A spring balancer relieves the shoulder of a palletizing arm. This part is the housing in which a piston squeezes the spring. Lengths are from its head end.

- The end pieces' faces are 730 mm apart. Each has a spigot 201.4 mm across and 3 mm long, and eight holes for M8 screws on a 216 mm circle.
- The coil spring is 196 mm outside.
- The piston runs on a guide band 201.9 mm across, whose middle travels from 61 to 392 mm. It needs grease from an M8 x 1 nipple.
- The ends are pulled apart with up to 10.4 kN at every stroke of the arm.
- The arm's side is 145 mm from the axis.
- Yearly need: 20.

The guide band needs a smooth, round bore over more than 300 mm of travel. Honed tube is stocked with a 200 mm bore, which is too small for the band, and not with 202 mm. So I saw 230 x 200 mm tube to 730 mm and have it bored and honed to 202 mm. At 202 mm the bore gives the band 0.1 mm of play and the spring 3 mm a side.

The end screws set the wall, not the pull. A 14 mm wall puts the 216 mm screw circle in its middle and leaves 3 mm of steel on each side of an M8 thread, or 2 mm beside the chamfer at the bore's ends. The outside is then 230 mm, 30 mm clear of the arm. Eight screws share 10.4 kN at 1.3 kN each, in threads 18 mm deep. The tube itself sees about 1 N/mm² in S355.

The grease port is at 220 mm, close to the middle of the band's travel, so the band wipes past it and spreads the grease. With only 0.05 mm of play a side, a sharp edge at the port or at the bore's ends would shave the band. So the port's inner edge is rounded by 0.5 mm, and a 1 mm chamfer opens the bore's ends to 204 mm and leads the band in.

CAD program (build123d, mm):

```python
"""Balancer barrel."""

import math
from build123d import *

PITCH = {3: 0.5, 4: 0.7, 5: 0.8, 6: 1, 8: 1.25, 10: 1.5, 12: 1.75, 16: 2, 20: 2.5, 22: 1.5}
UP = (0, 0, 1)
DOWN = (0, 0, -1)
EAST = (1, 0, 0)
BACK = (0, 1, 0)
ON = (Align.CENTER, Align.CENTER, Align.MIN)
UNDER = (Align.CENTER, Align.CENTER, Align.MAX)
BARREL = (230, 14)
BARREL_LONG = 730
BARREL_BOLTS = (8, 216)
LEAD_IN, PORT_ROUND = 1, 0.5  # at the bore's ends and the port's inner edge, which would shave the guide band


def at(x, y, z, out=UP):
    """A place on a face: its z points out of the metal."""
    return Location(Plane((x, y, z), x_dir=BACK if abs(out[0]) > 0.9 else EAST, z_dir=out))


def polar(r, angle):
    return r * math.cos(math.radians(angle)), r * math.sin(math.radians(angle))


def ring(count, circle, centre=Location(), start=0):
    """Places evenly round a bolt circle."""
    return [centre * Pos(*polar(circle / 2, start + 360 * k / count)) for k in range(count)]


def bore(places, d, depth):
    with Locations(*places):
        Cylinder(d / 2, depth, align=UNDER, mode=Mode.SUBTRACT)


def tap(places, size, depth, over=3):
    """Blind threads; the tap drill goes so many pitches further."""
    core, end = (size - PITCH[size]) / 2, depth + over * PITCH[size]
    with Locations(*places):
        add(turned([(0, 0), (size / 2, 0), (size / 2, -depth), (core, -depth), (core, -end), (0, -end - 0.6 * core)]), mode=Mode.SUBTRACT)


def peg(places, d, high):
    with Locations(*places):
        Cylinder(d / 2, high, align=ON)


def half_section(points):
    """The sketch to revolve about z, from (radius, z) corners."""
    return Face(Wire.make_polygon([(r, 0, z) for r, z in points]))


def turned(points):
    return Solid.revolve(half_section(points), 360, Axis.Z)


def faces_of(centre, z0, z1):
    return [at(*centre, z0, DOWN), at(*centre, z1, UP)]


BARREL_PORT = at(0, BARREL[0] / 2, 220, BACK)

with BuildPart() as barrel:
    peg([at(0, 0, 0)], BARREL[0], BARREL_LONG)
    bore([at(0, 0, BARREL_LONG)], BARREL[0] - 2 * BARREL[1], BARREL_LONG)
    chamfer(barrel.edges().filter_by(GeomType.CIRCLE).group_by(SortBy.RADIUS)[0], LEAD_IN)
    tap([p for face in faces_of((0, 0), 0, BARREL_LONG) for p in ring(*BARREL_BOLTS, face)], 8, 18)
    bore([BARREL_PORT], 8, BARREL[1] + 1)
    fillet(barrel.edges().filter_by(GeomType.BSPLINE).sort_by(Axis.Y)[0], PORT_ROUND)  # where the port meets the bore

result = barrel.part
```
